A small solenoid valve meters vapour by lifting its plunger a few hundredths of a millimetre. Rubbing would shed particles and make it stick, so two identical springs must carry the plunger.

- Rim: gripped between rings of at least 17.4 mm inside and at most 20 mm outside diameter, in a 20.1 mm bore.
- Centre: sits on a 3.95 mm spigot, clamped between faces 7 to 8 mm across.
- The plunger has 0.4 mm of air all round and must stay centred in it.
- Travel is 0.3 mm from the unloaded state, along the axis. Full flow comes by 0.08 mm, where the coil has about 1.9 N to spare for both springs together.
- A plunger collar 13 mm across moves 1 mm above the upper spring.
- The springs sit in silicon tetrachloride, which forms acid with moisture. The space around them must purge clean.
- Make 6,000 a year.

The spring must be soft along the axis and stiff across it. A flat disc with three arms cut in its own plane does both, with no sliding contact.

Each arm is 0.8 mm wide and runs for 96° between two arc slots, about 12.7 mm. In 0.3 mm sheet, counted as straight beams, three arms give 3 × 12EI/L³ = 6 N/mm; curved, they come nearer 4.8. Two springs then take at most 1.0 N at 0.08 mm. Sheet of 0.5 mm would take 4.4 N, more than the coil has.

At full travel the arms bend to about 3Etδ/L² = 3 × 190,000 × 0.3 × 0.3/12.7² = 320 MPa. Soft 316 could yield there, so the strip is spring-hard.

Laser cutting needs no die, and slots of 0.6 mm, twice the sheet's thickness, cut cleanly. They end at 17.1 mm diameter, inside the rings' 17.4 mm, so the grip never touches an arm. They also let purge gas through. Tumbling and electropolishing remove the burrs.

The part in FreeCAD (millimetres):

```python
"""Guide spring."""

import math

import FreeCAD as App
import Part
from FreeCAD import Vector

HUB_BORE = 4
LEAF_D = 20
LEAF_T = 0.3
LEAF_OUTER, LEAF_INNER, LEAF_SLOT, LEAF_SWEEP = 8.25, 6.85, 0.6, 108  # three arms, 4.8 N/mm a leaf


def polar(radius, angle):
    a = math.radians(angle)
    return Vector(radius * math.cos(a), radius * math.sin(a), 0)


def arc(center, radius, start, end):
    points = [center + polar(radius, a) for a in (start, (start + end) / 2, end)]
    return Part.Arc(*points).toShape()


origin = Vector(0, 0, 0)
h = LEAF_SLOT / 2

# where the radial link runs into the two arc slots
inner_wall = LEAF_INNER + h
outer_wall = LEAF_OUTER - h
inner_angle = math.degrees(math.asin(h / inner_wall))
outer_angle = math.degrees(math.asin(h / outer_wall))

slot = Part.Face(Part.Wire([
    arc(Vector(LEAF_OUTER, 0, 0), h, 0, 90),
    Part.LineSegment(Vector(LEAF_OUTER, h, 0), polar(inner_wall, inner_angle)).toShape(),
    arc(origin, inner_wall, inner_angle, LEAF_SWEEP),
    arc(polar(LEAF_INNER, LEAF_SWEEP), h, LEAF_SWEEP, LEAF_SWEEP + 180),
    arc(origin, LEAF_INNER - h, LEAF_SWEEP, 0),
    arc(Vector(LEAF_INNER, 0, 0), h, 180, 270),
    Part.LineSegment(Vector(LEAF_INNER, -h, 0), polar(outer_wall, -outer_angle)).toShape(),
    arc(origin, outer_wall, -outer_angle, -LEAF_SWEEP),
    arc(polar(LEAF_OUTER, -LEAF_SWEEP), h, 180 - LEAF_SWEEP, 360 - LEAF_SWEEP),
    arc(origin, LEAF_OUTER + h, -LEAF_SWEEP, 0),
]))
slot.translate(Vector(0, 0, -LEAF_T))
cutter = slot.extrude(Vector(0, 0, 3 * LEAF_T))

spring = Part.makeCylinder(LEAF_D / 2, LEAF_T)
for k in range(3):
    spring = spring.cut(cutter.rotated(origin, Vector(0, 0, 1), 120 * k))
spring = spring.cut(Part.makeCylinder(HUB_BORE / 2, 3 * LEAF_T, Vector(0, 0, -LEAF_T)))

result = spring
Part.show(result)
```
